- Closes an oil-filled gear case at the rear of a cast aluminium robot forearm and carries three servomotors.
- Datum: the axis of the concentric drive shafts, seen from the gear side as (across, up).
- Motor axes: (61.6, −80.0), (−59.6, −66.1) and (0, 82). Each motor has a 95 spigot, a 116 square flange, four M8 screws on a 130 circle, and weighs 9 kg. It brings its own shaft seal and, in the flange's face, an O-ring on a 104 circle that seals on the plate.
- The motors go in from outside with their pinions fitted, up to 78 across.
- On the datum axis: a ball bearing 15 x 32 x 9 for the innermost shaft, on the inner side.
- Casting face: 256 wide, from 159 below to 171 above. Its mouth is about 211 by 265.
- Gear centres must return after removal.
- Spray outside, oil inside.
- 60 a year.

Three gear centre distances and a shaft bearing depend on this one part, so it is milled from 6061 plate with all four seats in one piece. At this volume a casting pattern would save little, since every face is machined anyway.

Each 95 bore runs right through and lets a 78 pinion pass with its motor. The plate is 22 thick. That holds M8 threads 15 deep whose drill points end about 2.5 short of the inner face, so no oil finds its way out. The bearing's seat is 9 deep, with a 26 relief behind it, and 11 of closed wall remains.

Eight sunk M8 screws follow the edge, outside an O-ring groove round the mouth. For location there is one reamed 8 hole and, 176 away, a slot that points at it. The plate returns to the same place, and drilling scatter cannot jam it.

The model, in FreeCAD:

```python
"""Motor plate. Closes the gear case; x runs across and y up, from an origin 41 above the drive shafts' axis. z = 0 is its outer face, and z rises toward the gears."""

import math
import FreeCAD as App
import Part
from FreeCAD import Vector

A4_DROP = 41
SLOT_FLOAT = 1  # a dowel beside a spigot or a second dowel stands in a slot that leaves it this much each way
SMALL = {"pcd": 130, "m": 8, "spigot": 95}
PLATE_T = 22
PLATE_SCREWS = [(s * y, z) for s in (1, -1) for y, z in ((72, 100), (104, 25), (108, -38), (40, -183))]
PLATE_PINS = [(88, 62), (-88, 62)]
MODULE = 2
STAGES = {"A4": (37, 64, -147, -52.4), "A5": (31, 58, -165, -132), "A6": (30, 52, -183, 90)}
PITCH = {3: 0.5, 4: 0.7, 5: 0.8, 6: 1, 8: 1.25, 10: 1.5, 12: 1.75, 14: 1.5, 16: 2, 20: 1.5, 24: 3}  # M14 and M20 are the fine threads of ports and glands
CLEAR = {3: 3.4, 4: 4.5, 5: 5.5, 6: 6.6, 8: 9, 10: 11, 12: 13.5, 16: 17.5, 20: 22, 24: 26}
SLIP = 0.06
SEATED = 0.011
LEAD_IN = 0.8
CORD_W = 2.5
CORD_H = 1.6
ORIGIN = (0, 0)


def standing(way, level, at, tool):
    """A copy of a tool on a face, with its z along the way."""
    turn = App.Rotation(Vector(1, 0, 0), 180 if way == "-Z" else 0)
    return tool.transformed(App.Placement(Vector(at[0], at[1], level), turn).toMatrix())


def polar(r, angle, centre=ORIGIN):
    return centre[0] + r * math.cos(math.radians(angle)), centre[1] + r * math.sin(math.radians(angle))


def ring(pcd, count, centre=ORIGIN):
    return [polar(pcd / 2, 180 / count + 360 * k / count, centre) for k in range(count)]


def rim(circles, grow=0):
    """A closed line that runs anticlockwise round circles (u, v, r) like a belt."""
    circles = [(Vector(u, v, 0), r + grow) for u, v, r in circles]
    following = circles[1:] + circles[:1]
    spans = []
    for (a, ra), (b, rb) in zip(circles, following):
        out = math.atan2(b.y - a.y, b.x - a.x) - math.acos((ra - rb) / (b - a).Length)
        normal = Vector(math.cos(out), math.sin(out), 0)
        spans.append((a + normal * ra, b + normal * rb, out))
    edges = []
    for (start, end, out), (next_start, _, next_out), (centre, r) in zip(spans, spans[1:] + spans[:1], following):
        edges.append(Part.LineSegment(start, end).toShape())
        half = out + ((next_out - out) % (2 * math.pi)) / 2
        middle = centre + Vector(math.cos(half), math.sin(half), 0) * r
        edges.append(Part.Arc(end, middle, next_start).toShape())
    return Part.Wire(edges)


def prism(circles, a, b, grow=0):
    solid = Part.Face(rim(circles, grow)).extrude(Vector(0, 0, b - a))
    return solid.translated(Vector(0, 0, a))


def spun(profile):
    """A solid about z from (diameter, z) points."""
    points = [Vector(d / 2, 0, z) for d, z in profile]
    face = Part.Face(Part.makePolygon(points + points[:1]))
    return face.revolve(Vector(0, 0, 0), Vector(0, 0, 1), 360)


def bored(way, level, at, d, depth):
    """A seat with a lead-in: H7, or M7 where it grips a bearing."""
    tool = spun([(0, 0), (d + 2 * LEAD_IN, 0), (d, -LEAD_IN), (d, -depth), (0, -depth)])
    return standing(way, level, at, tool)


def drill_point(d, depth):
    return [(d, -depth), (0, -depth - d / 2 / math.tan(math.radians(59)))]


def drilled(way, level, points, d, depth, sink):
    """Plain holes; sink is a counterbore (diameter, depth)."""
    tool = spun([(0, 0), (sink[0], 0), (sink[0], -sink[1]), (d, -sink[1]), (d, -depth), (0, -depth)])
    return [standing(way, level, p, tool) for p in points]


def reamed(way, level, points, d, depth):
    tool = spun([(0, 0), (d, 0), *drill_point(d, depth + 0.5)])
    return [standing(way, level, p, tool) for p in points]


def slotted(level, at, centre, d, depth):
    """For a dowel that only clocks: the slot points at the spigot or pin that centres."""
    angle = math.degrees(math.atan2(at[1] - centre[1], at[0] - centre[0]))
    circles = [(*polar(s * SLOT_FLOAT, angle, at), (d + SLIP) / 2) for s in (1, -1)]
    return prism(circles, level - depth, level)


def tapped(way, level, points, m, depth):
    core = m - PITCH[m]
    tool = spun([(0, 0), (m, 0), (m, -depth), (core, -depth), *drill_point(core, depth + 2 * PITCH[m])])
    return [standing(way, level, p, tool) for p in points]


def seam(level, circles, grow=0):
    """The groove for an O-ring in a face."""
    outer = prism(circles, level - CORD_H, level, grow + CORD_W / 2)
    inner = prism(circles, level - CORD_H, level, grow - CORD_W / 2)
    return outer.cut(inner)


def motor_place(axis):
    """Where a wrist motor's shaft lies on the plate: x, y."""
    pinion, wheel, _, bearing = STAGES[axis]
    return polar(MODULE * (pinion + wheel) / 2, bearing, (0, -A4_DROP))


GEAR_MOUTH = [(*motor_place("A5"), 45), (0, -122, 48), (*motor_place("A4"), 45), (*motor_place("A6"), 54)]
MOUTH_SEAM = 6

outline = [(-84, -156, 44), (84, -156, 44), (66, 66, 62), (-66, 66, 62)]
part = prism(outline, 0, PLATE_T)

tools = []
for axis in STAGES:
    tools.append(bored("-Z", 0, motor_place(axis), SMALL["spigot"], PLATE_T))
    tools += tapped("-Z", 0, ring(SMALL["pcd"], 4, motor_place(axis)), SMALL["m"], 15)
tools += drilled("-Z", 0, PLATE_SCREWS, CLEAR[8], PLATE_T, sink=(15, 9))
tools.append(seam(PLATE_T, GEAR_MOUTH, MOUTH_SEAM))
tools += reamed("+Z", PLATE_T, PLATE_PINS[:1], 8, 11)
tools.append(slotted(PLATE_T, PLATE_PINS[1], PLATE_PINS[0], 8, 11))
part = part.cut(tools)

part = part.cut(bored("+Z", PLATE_T, (0, -A4_DROP), 32 - SEATED, 9))
part = part.cut(Part.makeCylinder(26 / 2, 11, Vector(0, -A4_DROP, PLATE_T - 11)))

result = part
Part.show(result)
```
